A hand vacuum tool has a small push valve in its neck. This part closes the valve's bore, guides the spool's stem, seals the vent at rest and lets room air in when the button is pressed. Depths count inward from the neck's front face.

- Neck: 8.6 mm counterbore to 1.3 deep, then an M8 x 0.75 thread to 4.7. A 7 x 1 O-ring sits in the counterbore. The tip's air port begins at 4.9.
- Spool: 3.94 mm stem, then a 4.85 mm land that begins at 0 at rest and stops against this part. The land's 3.2 x 1 O-ring, on a 3.25 mm root, is centred at 1.35. The spool moves 3.5 mm inward, and the ring must leave its seal and re-enter it every time.
- Button: when pressed, its hub stops 1.6 mm in front of the neck's face. Its rim is 15.7 mm across inside.

The spring holds the spool against this part with 3.7 N, and one side sees 600 mbar of suction. Users remove it with a thin spanner for cleaning. We need 2,000 a year.

The seal bore, thread and O-ring seat must run true to each other, so I turn them from bar in one chucking. PEEK cuts cleanly, slides well on a steel stem and withstands cleaning alcohol.

The seal bore is 5 mm, which squeezes the spool's ring by 12.5%. It ends 1.9 mm deep, just beyond the resting ring. From there a 15 degree cone opens to the inner end and gathers the ring when it returns; a square edge would cut it.

The stem passes through a broached hexagon, 4 mm across flats. The flats guide it with 0.03 mm a side. The six corners leave about 1.7 mm² for room air, so no separate vent hole is needed. The hexagon is also too small for the spool's 4.85 mm land, which makes it the rest stop.

A 7 mm seat squeezes the outer O-ring by 20%. The head is 1.2 mm high, which leaves 0.4 mm under the pressed button, and has two flats 10 mm apart for the spanner.

The part in build123d (millimetres):

```python
"""Retainer. It screws into the neck on an O-ring, and comes out with spool and button. The hexagon's flats guide the stem, and its corners let room air in."""

from math import radians, tan
from build123d import *

STEM_BORE = 4
FRONT_BORE = 5
FRONT_SEAL_END = 1.9
FRONT_LEAD_ANGLE = 15
REAR_LEAD_ANGLE = 20
THREAD_D = 8
THREAD_CHAMFER = (0.5, 0.3)
RETAINER_D, RETAINER_FLATS, RETAINER_HEAD, RETAINER_L = 11.5, 10, 1.2, 3.5
GROOVE_W = 1.3
SEAL_RING = 7


def turned(*outline):
    """A body of revolution about Z from (radius, height) corners."""
    with BuildPart() as body:
        with BuildSketch(Plane.XZ):
            Polygon(*outline, align=None)
        revolve(axis=Axis.Z)
    return body.part


def flare(length, angle=REAR_LEAD_ANGLE):
    """What a lead-in for an O-ring gains in radius over its length."""
    return length * tan(radians(angle))


head, gland, thread, seal = (d / 2 for d in (RETAINER_D, SEAL_RING, THREAD_D, FRONT_BORE))
with BuildPart() as retainer:
    add(turned((0, -RETAINER_HEAD), (head, -RETAINER_HEAD), (head, 0), (gland, 0), (gland, GROOVE_W), (thread, GROOVE_W),
               (thread, RETAINER_L - THREAD_CHAMFER[1]), (thread - THREAD_CHAMFER[0], RETAINER_L),
               (seal + flare(RETAINER_L - FRONT_SEAL_END, FRONT_LEAD_ANGLE), RETAINER_L), (seal, FRONT_SEAL_END), (seal, 0), (0, 0)))
    Box(RETAINER_FLATS, 2 * RETAINER_D, 2 * RETAINER_D, mode=Mode.INTERSECT)  # for a thin spanner
    with BuildSketch():
        RegularPolygon(STEM_BORE / 2, 6, major_radius=False)
    extrude(amount=-RETAINER_HEAD, mode=Mode.SUBTRACT)

result = retainer.part
```
